Design the floating housing of a floor cleaner's main brush. Datum: the middle of the brush's axis, 19.3 mm above the floor; x forward, y left, z up.
- Brush: radius 19.25, y −80 to 80, put in from below.
- Pivots: chassis slots for 5 mm pins at x 52, z 0, |y| 62 to 67. The brush sinks 1.4 and rises 6 mm.
- Left end, y 81: the drive closes it, on two screws at x ±24.5. Its motor, 27.7 across, lies over the housing to y 43, 37 from the axis.
- Right end: a bearing block 12 wide slides up into the wall near y −88.
- Dirt outlet: 56 × 12 at z 13.2, with the cuff of a rubber bellows pulled on from behind at x −27; the cuff's top is at z 22.8.
- A guard snaps on below at |y| 48: over edges at x 25.4, z 0, and x −30.2, z −6.3.
- Room: x −37 to 32, or to 57 inside |y| 62; roof at z 30.7, open from y 35 leftward for the motor.
- Push of 20 N along x. 60,000 a year.

So many fittings on one thin housing call for a moulding, and ABS is tough enough for guard and cuff to snap onto. The body is an arch of 20.5 mm inside radius, 1.25 mm clear of the bristles. Its wall is 2.3 mm, which brings it to 22.8 mm; the motor starts at 23.1 mm, so there is no room for more.

Two arms, 8.6 mm high and 3.6 mm thick, run forward to the pivot pins. With 10 N on each pin at about 4.5 mm from the arm, the pin sees 45/12.3 = 3.7 MPa.

The outlet is a spigot with a 1.4 mm wall and a 0.9 mm bead, chamfered so that the cuff slides on and then grips. The left end is open, with two long bosses for the drive's screws; the right end wall has an open slot for the bearing block. Ledges in front and small frames behind hold the guard. A rib on top meets the roof at the end of the 6 mm rise. The brief's z 13.2 for the outlet doesn't allow that rise: there the cuff, 78 mm behind the pins, would touch the roof first, at a rise of 5.4 mm, which is 0.6 mm short. So the spigot sits 1.5 mm lower than the brief has it, at z 11.7. The cuff's top comes down to z 21.3 and stays about 0.5 mm clear of the roof at full rise; the bellows, whose other end stays at z 13.2, takes up the step. One slide forms the outlet, another the open end.

The model, in CadQuery:

```python
"""Brush deck. X forward, y left, z up; the origin is on the floor, 10 behind the brush's axis and 19.3 below it."""

import math
import cadquery as cq

SIDES = (1, -1)  # left, right

WALL = 2.5
DRAFT = 0.6
SHUT_OFF = 3  # lean of the edges along which a mould's halves shut on each other
COVE = 1.2
LARGE, SMALL = 2.9, 2.2  # thread-forming screws
PILOT = {LARGE: 2.3, SMALL: 1.75}
BODY_R = 167.5
TOP_Z = 80.0
HUMP_Z = 50
ARM_ROOM = (30, 67.5, -62, 62)
ROLLER_X = 10
ROLLER_Z = 19.3
DECK_R, DECK_LIP_Z, DECK_LEFT, DECK_RIGHT = 20.5, 4.8, 81, -87
DECK_PIVOT_X = 62
DECK_ARM_Y = 58
DECK_ARM_H = 8.6
DECK_PIN_D = 5
DECK_EAR = 24.5
LATCH_Y = 48
LATCH_X = 25.5
BLOCK_W = 12
CLIP_W = 12
KEEPER_X = -20.2
KEEPER_Z = 10
KEEPER_BAR = 3
MOUTH_W, MOUTH_H, MOUTH_Z, SPIGOT_T, SPIGOT_X, BEAD_L, BEAD_H = 56, 12, 31, 1.6, -17, 1.6, 0.9  # 1.5 lower than the bellows' other end, so that the cuff clears the roof


def lean(height, draft=DRAFT):
    return height * math.tan(math.radians(draft))


def block(x0, x1, y0, y1, z0, z1, draft=0):
    """A block that has its size at z0, and narrows by the draft."""
    return (
        cq.Workplane("XY", origin=((x0 + x1) / 2, (y0 + y1) / 2, z0))
        .rect(x1 - x0, y1 - y0)
        .extrude(z1 - z0, taper=draft)
    )


def across(*corners):
    """A section in (y, z), extruded along x over the whole body."""
    return cq.Workplane("YZ", origin=(-BODY_R, 0, 0)).polyline(corners).close().extrude(2 * BODY_R)


def mouth(grow, x0, x1, draft=0):
    plan = cq.Sketch().rect(MOUTH_W + 2 * grow, MOUTH_H + 2 * grow).vertices().fillet(3 + grow)
    return cq.Workplane("YZ", origin=(x0, 0, MOUTH_Z)).placeSketch(plan).extrude(x1 - x0, taper=draft)


DECK_OUT = DECK_R + 2.3
LEDGE_UNDER = ROLLER_Z - WALL


def arch(radius, foot, y0, y1, z0=DECK_LIP_Z):
    """The tunnel about the roller's axis: a half circle on two legs that end foot from the middle."""
    return (
        cq.Workplane("XZ", origin=(ROLLER_X, y1, ROLLER_Z))
        .moveTo(radius, 0)
        .threePointArc((0, radius), (-radius, 0))
        .lineTo(-foot, z0 - ROLLER_Z)
        .lineTo(foot, z0 - ROLLER_Z)
        .close()
        .extrude(y1 - y0)
    )


rear, top = ROLLER_X - DECK_OUT, MOUTH_Z + MOUTH_H / 2 + SPIGOT_T + 0.6

end_y = DECK_RIGHT - 2.6
deck = arch(DECK_OUT, DECK_OUT - 0.2, DECK_RIGHT - 5, DECK_LEFT).intersect(
    across(
        (end_y + lean(ROLLER_Z), 0),
        (BODY_R, 0),
        (BODY_R, TOP_Z),
        (end_y + lean(TOP_Z - ROLLER_Z), TOP_Z),
        (end_y, ROLLER_Z),
    )
)

# Spigot of the duct, with a shoulder, and a bead that has a lead-in
shoulder_w = MOUTH_W / 2 + SPIGOT_T + 1.7
shoulder_top_w = shoulder_w - lean(HUMP_Z - ROLLER_Z, SHUT_OFF)
shoulder = (
    cq.Workplane("XZ", origin=(0, MOUTH_W, 0))
    .polyline([(rear - 0.05, ROLLER_Z), (rear - 0.2, MOUTH_Z), (rear, top), (ROLLER_X, top), (ROLLER_X, ROLLER_Z)])
    .close()
    .extrude(2 * MOUTH_W)
    .intersect(
        across(
            (-shoulder_w, ROLLER_Z),
            (shoulder_w, ROLLER_Z),
            (shoulder_top_w, HUMP_Z),
            (-shoulder_top_w, HUMP_Z),
        )
    )
)
deck = (
    deck.union(shoulder)
    .union(mouth(SPIGOT_T, SPIGOT_X, rear + 1))
    .union(mouth(SPIGOT_T + BEAD_H, SPIGOT_X + BEAD_L, SPIGOT_X + BEAD_L - 0.5))
    .union(mouth(SPIGOT_T + BEAD_H, SPIGOT_X + BEAD_L - 0.5, SPIGOT_X, 42))
)

arm_x0 = ROLLER_X + DECK_R
for side in SIDES:
    y = side * DECK_ARM_Y
    thin = 1.8 - lean(DECK_ARM_H)
    arm = (
        cq.Workplane("XZ", origin=((arm_x0 + DECK_PIVOT_X) / 2, y + 3, ROLLER_Z))
        .slot2D(DECK_PIVOT_X - arm_x0 + DECK_ARM_H, DECK_ARM_H)
        .extrude(6)
        .intersect(
            across(
                (y - 1.8, ROLLER_Z),
                (y - thin, ROLLER_Z - DECK_ARM_H),
                (y + thin, ROLLER_Z - DECK_ARM_H),
                (y + 1.8, ROLLER_Z),
                (y + thin, ROLLER_Z + DECK_ARM_H),
                (y - thin, ROLLER_Z + DECK_ARM_H),
            )
        )
    )
    pin = (
        cq.Workplane("XZ", origin=(DECK_PIVOT_X, y, ROLLER_Z))
        .circle(DECK_PIN_D / 2)
        .extrude(-side * (ARM_ROOM[3] + 4.5 - DECK_ARM_Y))
    )
    # boss for the gearcase's screw
    boss = (
        cq.Workplane("XZ", origin=(ROLLER_X - side * DECK_EAR, DECK_LEFT, ROLLER_Z))
        .circle(5.4 / 2)
        .extrude(12)
    )
    # ledge for a hook of the guard
    latch_y = side * LATCH_Y
    ledge = block(ROLLER_X, ROLLER_X + LATCH_X - 0.1, latch_y - 5, latch_y + 5, LEDGE_UNDER, ROLLER_Z)
    # a frame behind the deck, into which one of the guard's clips springs
    inside = CLIP_W / 2 + 0.3
    outside = inside + KEEPER_BAR
    keeper_front = ROLLER_X - DECK_R - 1
    root = block(rear - 0.25, keeper_front, latch_y - outside, latch_y + outside, KEEPER_Z, ROLLER_Z + 3, DRAFT)
    keeper = block(
        KEEPER_X - KEEPER_BAR, keeper_front, latch_y - outside, latch_y + outside, KEEPER_Z, KEEPER_Z + KEEPER_BAR
    ).cut(
        block(KEEPER_X, rear - 0.25, latch_y - inside, latch_y + inside, KEEPER_Z - 1, KEEPER_Z + KEEPER_BAR + 1)
    )
    deck = deck.union(arm).union(pin).union(boss).union(ledge).union(root).union(keeper)

deck = deck.union(
    block(ROLLER_X - 1, ROLLER_X + 1, -10, 10, ROLLER_Z + DECK_R + 1, HUMP_Z - 6.1, DRAFT)
)  # meets the roof at the end of the float

room_z = DECK_LIP_Z - 1
room_y = DECK_RIGHT - 0.4
room = (
    arch(DECK_R, DECK_R + 0.2, DECK_RIGHT - 5, DECK_LEFT + 5, room_z)
    .intersect(
        across(
            (room_y, room_z),
            (BODY_R, room_z),
            (BODY_R, TOP_Z),
            (room_y + lean(TOP_Z - room_z), TOP_Z),
        )
    )
    .faces("<Y")
    .edges("not <Z")
    .fillet(COVE)
)

# The slot of the bearing block in the deck's end wall
block_slot = block(
    ROLLER_X - BLOCK_W / 2 - 0.25,
    ROLLER_X + BLOCK_W / 2 + 0.25,
    DECK_RIGHT - 6,
    DECK_RIGHT + 2,
    DECK_LIP_Z - 1,
    ROLLER_Z + BLOCK_W / 2,
    DRAFT,
)

deck = (
    deck.cut(room)
    .cut(block_slot)
    .cut(mouth(0.2, SPIGOT_X - 1, ROLLER_X - 2, 1))
    .cut(
        block(ROLLER_X - DECK_R + 0.3, ROLLER_X, 3 - MOUTH_W / 2, MOUTH_W / 2 - 3, ROLLER_Z, MOUTH_Z, DRAFT)
    )  # blunts the sill of the mouth
)

for side in SIDES:
    pilot = (
        cq.Workplane("XZ", origin=(ROLLER_X - side * DECK_EAR, DECK_LEFT + 0.5, ROLLER_Z))
        .circle((PILOT[SMALL] + 0.1) / 2)
        .extrude(9.5, taper=DRAFT)
    )
    deck = deck.cut(pilot)

result = deck
```
